Piercing leather and drawing thread through it is the job of this tool, which folds into the back of a pocket knife and opens to 92 degrees so that the handle turns it. Its datum is a 2.5 mm pivot pin, with x toward the tip and y toward the outside, between plates 1.85 mm apart. The spring beside it lies at y = -3 up to x = 10, at -4.1 by x = 22 and at -7 by x = 38; the tang may lift it 0.7 mm, and the open tool's outer side stops on it at y = 5.3. A file behind it covers everything below y = -0.3 at x = 26 to 34, yet a thumbnail must open the awl from that side. The point is shielded 47 mm out; 50,000 a year, used damp.

A reamer turned by the handle needs one cutting edge and a stiff shank. The awl is blanked from 420 stainless, hardened to 52 HRC, ground to 1.8 mm and blackened. One edge is bevelled at 40 degrees, and it faces the spring when shut.

The blade swells toward x = 37, then runs to a point at x = 44, so the hole opens gradually as it turns. A 1.8 mm thread eye is drilled 6.3 mm behind the point, where the blade is widest, and takes 1 mm waxed thread. It lies at y = 0, in the full thickness beside the bevel, and both its rims are rounded to 0.3 mm. A 2.2 mm eye at y = -1 would run 0.8 mm into the bevel, where its rim would be a 50-degree edge that can cut the thread. The smaller eye leaves 0.87 mm of steel on its outer side.

The nail nick sits at (31, 1.2) on the rear face, above the file's edge. Its ledge is square.

The tang's flat lies on the spring at 3 mm, and its rounded heel corner lifts the spring 0.65 mm. The heel leans 7 degrees, so the spring still holds the awl against its stop at 92 degrees.

The part in FreeCAD (millimetres):

```python
"""Awl."""

import FreeCAD as App
import Part
from FreeCAD import Vector
from math import radians, sin, tan

TOOL_T = 1.8
HOLE_D = 2.6
LAND = 0.01  # half the width of a honed edge
NICK_D, NICK_W, NICK_DEPTH, DOVETAIL = 25, 3, 0.75, 60
AWL_NICK = (31, 1.2, -1)
BACK_TANG, BACK_SPINE, BACK_HEEL_R, BACK_KICK = 3, 5.3, 1.7, 9.5
HEEL_LEAN = tan(radians(7))
BACK_HEEL = [(BACK_KICK, -BACK_TANG, 1), (-BACK_TANG * (1 + HEEL_LEAN), -BACK_TANG, BACK_HEEL_R),
             (BACK_SPINE * HEEL_LEAN - BACK_TANG, BACK_SPINE, 1.3)]
AWL_HEEL, AWL_SWELL, AWL_POINT, AWL_ANGLE = (15, -1.1, 20), (37, -3.5, 15), (44.3, -2.6, 0.4), 40
AWL = BACK_HEEL + [(6, BACK_SPINE, 8), (13, 3.5, 15), (27, 2.7, 60), (37.8, 1.9, 5), AWL_POINT, AWL_SWELL, AWL_HEEL, (12, -0.7, 2)]
AWL_EYE, AWL_EYE_D, AWL_RIM_R = (37.3, 0), 1.8, 0.3  # clear of the bevel, its rims rounded to spare the thread


def past(start, end, by=4):
    """The point beyond the end of an edge, where its bevel has run out."""
    a, b = Vector(*start[:2]), Vector(*end[:2])
    beyond = b + (b - a).normalize() * by
    return beyond.x, beyond.y


AWL_BEVELS = [([AWL_HEEL[:2], AWL_SWELL, past(AWL_SWELL, AWL_POINT)], TOOL_T / 2 - 2 * LAND, -AWL_ANGLE)]


def rounding(before, corner, after):
    """The start, middle and end of the arc that rounds a corner."""
    point, radius = Vector(*corner[:2]), corner[2]
    back = (Vector(*before[:2]) - point).normalize()
    ahead = (Vector(*after[:2]) - point).normalize()
    half = back.getAngle(ahead) / 2
    reach = radius / tan(half)
    middle = point + (back + ahead).normalize() * (radius / sin(half) - radius)
    return point + back * reach, middle, point + ahead * reach


def outline(corners):
    """A face inside rounded corners."""
    arcs = [rounding(*c) for c in zip(corners[-1:] + corners[:-1], corners, corners[1:] + corners[:1])]
    edges = []
    for previous, arc in zip(arcs[-1:] + arcs[:-1], arcs):
        edges += [Part.makeLine(previous[2], arc[0]), Part.Arc(*arc).toShape()]
    return Part.Face(Part.Wire(edges))


def bevel(edge, z, angle):
    """What the wheel takes off left of an edge, rising from z; a negative angle grinds the underside."""
    top = (TOOL_T / 2 + 0.1) * (1 if angle > 0 else -1)
    slope = tan(radians(angle))
    points = [Vector(*corner[:2]) for corner in edge]
    arc = rounding(*edge)
    path = Part.Wire([
        Part.makeLine(points[0], arc[0]),
        Part.Arc(*arc).toShape(),
        Part.makeLine(arc[2], points[2]),
    ])
    along = (points[1] - points[0]).normalize()
    left = Vector(-along.y, along.x, 0)
    section = [(-0.1, z - 0.1 * slope), ((top - z) / slope, top), (-0.1, top)]
    profile = Part.makePolygon([points[0] + left * u + Vector(0, 0, v) for u, v in section + section[:1]])
    return path.makePipeShell([profile], True, False)


def nick_cutter(x, y, side):
    """The dovetail cutter, with the face that leaves the ledge at y."""
    return Part.makeCone(
        NICK_D / 2,
        NICK_D / 2 - NICK_W / tan(radians(DOVETAIL)),
        NICK_W,
        Vector(x, y, side * (TOOL_T / 2 - NICK_DEPTH + NICK_D / 2)),
        Vector(0, -1, 0),
    )


# A pierced blank, centred on z = 0
awl = outline(AWL).translated(Vector(0, 0, -TOOL_T / 2)).extrude(Vector(0, 0, TOOL_T))
awl = awl.cut(Part.makeCylinder(HOLE_D / 2, 2 * TOOL_T, Vector(0, 0, -TOOL_T)))
awl = awl.cut(Part.makeCylinder(AWL_EYE_D / 2, 2 * TOOL_T, Vector(*AWL_EYE, -TOOL_T)))
rims = [edge for edge in awl.Edges
        if isinstance(edge.Curve, Part.Circle) and abs(edge.Curve.Radius - AWL_EYE_D / 2) < 1e-6]
awl = awl.makeFillet(AWL_RIM_R, rims)

for edge, z, angle in AWL_BEVELS:
    awl = awl.cut(bevel(edge, z, angle))

result = awl.cut(nick_cutter(*AWL_NICK))
Part.show(result)
```
